- Job: one of four feet that join a robot's floor plate to concrete.
- Datum: a point 365 mm in x and 365 mm in y from the robot's vertical axis; x and y point outward.
- Above: a 40 mm steel floor plate rests on the foot and is joined to it for good. It is a disc of 525 mm radius about the robot's axis, cut to a 930 mm square, with a hole of 360 mm radius in its middle.
- Below: two M20 resin anchors, at (90, −30) and (−30, 90). Their washers are 37 mm across and must lie clear of the plate.
- Room: up to 185 mm outward from the datum.
- Load: when an axis hits its end stop, 12 kN of pull and 9 kN of shear at each anchor.
- Indoor hall. 2,000 a year.

The anchors sit 565 mm from the robot's axis, 40 mm beyond the plate's edge, so the pad works as a short cantilever. At 12 kN that is 480 Nm. Over about 100 mm of width, 25 mm of steel sees some 46 MPa, which leaves S235 plenty in hand for the weld beside it. S235 also welds without preheating.

I make the pad 270 mm square. It reaches 135 mm from the datum, leaves 45 mm from each anchor to the nearest edge, and runs well under the plate, so there is room for long fillet welds. The corners are rounded to 25 mm because people walk past them.

The outline is laser-cut and needs no bend. The two 22 mm holes are drilled, which gives M20 rods 1 mm of play all round for holes in concrete that are never quite true. The pad is painted after welding.

The part in build123d (millimetres):

```python
"""Floor pad."""

import math
from typing import NamedTuple
from build123d import *

G_EIGHTH = 9.73  # ISO 228 pipe thread
PITCH = {3: 0.5, 4: 0.7, 5: 0.8, 6: 1, 8: 1.25, G_EIGHTH: 0.907, 10: 1.5, 12: 1.75, 14: 2, 16: 2, 20: 2.5, 24: 3}
CLEAR = {3: 3.4, 4: 4.5, 5: 5.5, 6: 6.6, 8: 9, 10: 11, 12: 13.5, 16: 17.5, 20: 22, 24: 26}
FINE = 1.5  # pitch of the fine threads
PAD = 270
PAD_T = 25


def facing(axis, x=0, y=0, z=0):
    """The plane through a point that looks along an axis such as "-Y"."""
    normal = [(axis[1] == a) * (1 if axis[0] == "+" else -1) for a in "XYZ"]
    return Plane((x, y, z), x_dir=(0, 0, 1) if axis[1] == "X" else (1, 0, 0), z_dir=normal)


def polar(r, angle):
    return (r * math.cos(math.radians(angle)), r * math.sin(math.radians(angle)))


def outline(points):
    """A face through corners (u, v) or (u, v, radius)."""
    area = sum(a[0] * b[1] - a[1] * b[0] for a, b in zip(points, [*points[1:], points[0]]))
    face = Face(Wire.make_polygon([p[:2] for p in points[:: 1 if area > 0 else -1]]))
    for u, v, radius in (p for p in points if len(p) == 3):
        face = face.fillet_2d(radius, [face.vertices().sort_by_distance((u, v, 0))[0]])
    return face


def band(r0, r1, z0, z1):
    return [(r0, z0), (r1, z0), (r1, z1), (r0, z1)]


def spin(points, plane=Plane.XY, mode=Mode.ADD):
    """Revolves a half section (r, z) about the plane's normal."""
    return revolve(plane * (Plane.XZ * outline(points)), Axis(plane.origin, plane.z_dir), mode=mode)


def oblong(x0, x1, y0, y1, radius=0):
    return [(*p, radius) if radius else p for p in band(x0, x1, y0, y1)]


def turned(points, plane=Plane.XY):
    with BuildPart() as piece:
        spin(points, plane)
    return piece.part


class Holes(NamedTuple):
    """Like holes that go into a face. kind: drill, tap, tap through, ream, or spot (flat bottom)."""

    face: Plane
    spots: list
    d: float
    depth: float
    kind: str = "drill"
    above: float = 0  # metal that stands over the face
    fine: bool = False

    @property
    def pitch(self):
        return FINE if self.fine else PITCH[self.d]

    @property
    def pilot(self):
        """Diameter and depth of the drilled hole."""
        if "tap" in self.kind:
            return round(self.d - self.pitch + 0.01, 1), self.depth + 3 * self.pitch * (self.kind == "tap")
        return self.d - (0.15 if self.d <= 13 else 0.25) * (self.kind == "ream"), self.depth

    def places(self, lift=0):
        return [self.face.location * Pos(u, v, lift) for u, v in self.spots]


def drill(*patterns):
    for holes in patterns:
        d, depth = holes.pilot
        section = [(0, holes.above), (holes.d / 2, holes.above), (holes.d / 2, -holes.depth), (d / 2, -holes.depth), (d / 2, -depth)]
        tip = depth + 0.3 * d * (holes.kind != "spot")
        hole = turned([*dict.fromkeys(section), (0, -tip)])
        add([place * hole for place in holes.places()], mode=Mode.SUBTRACT)


class Sheet(NamedTuple):
    """A blank on z = 0 with cut holes (x, y, d), windows, flanges, and holes that are drilled afterwards."""

    t: float
    edge: list
    holes: list = ()
    windows: list = ()
    flanges: list = ()
    drilled: list = ()

    @property
    def radius(self):
        return 1.5 * self.t


def pierced(edge, holes=(), windows=()):
    inner = [Wire.make_circle(d / 2, Plane((x, y, 0))) for x, y, d in holes] + [outline(w).outer_wire() for w in windows]
    return Face(outline(edge).outer_wire(), inner)


ANCHORS = [(90, -30), (-30, 90)]
FLOOR_PAD = Sheet(PAD_T, oblong(-PAD / 2, PAD / 2, -PAD / 2, PAD / 2, 25), drilled=[Holes(facing("+Z", z=PAD_T), ANCHORS, CLEAR[20], PAD_T)])
sheet = FLOOR_PAD

t = sheet.t
with BuildPart() as piece:
    extrude(pierced(sheet.edge, sheet.holes, sheet.windows), t, dir=(0, 0, 1))
    for flange in sheet.flanges:
        plane, r = flange.plane, flange.rolled or sheet.radius
        hinge = Axis(plane.origin + Vector(0, 0, t + r if flange.way > 0 else -r), plane.y_dir * -flange.way)
        revolve(plane * (Plane.YZ * outline(band(0, math.dist(flange.a, flange.b), 0, t))), hinge, flange.angle)
        up, back = polar(1, flange.angle * flange.way)
        extrude((plane * flange.face).rotate(hinge, flange.angle), t, dir=plane.z_dir * up - plane.x_dir * back)
    drill(*sheet.drilled)

result = piece.part
```
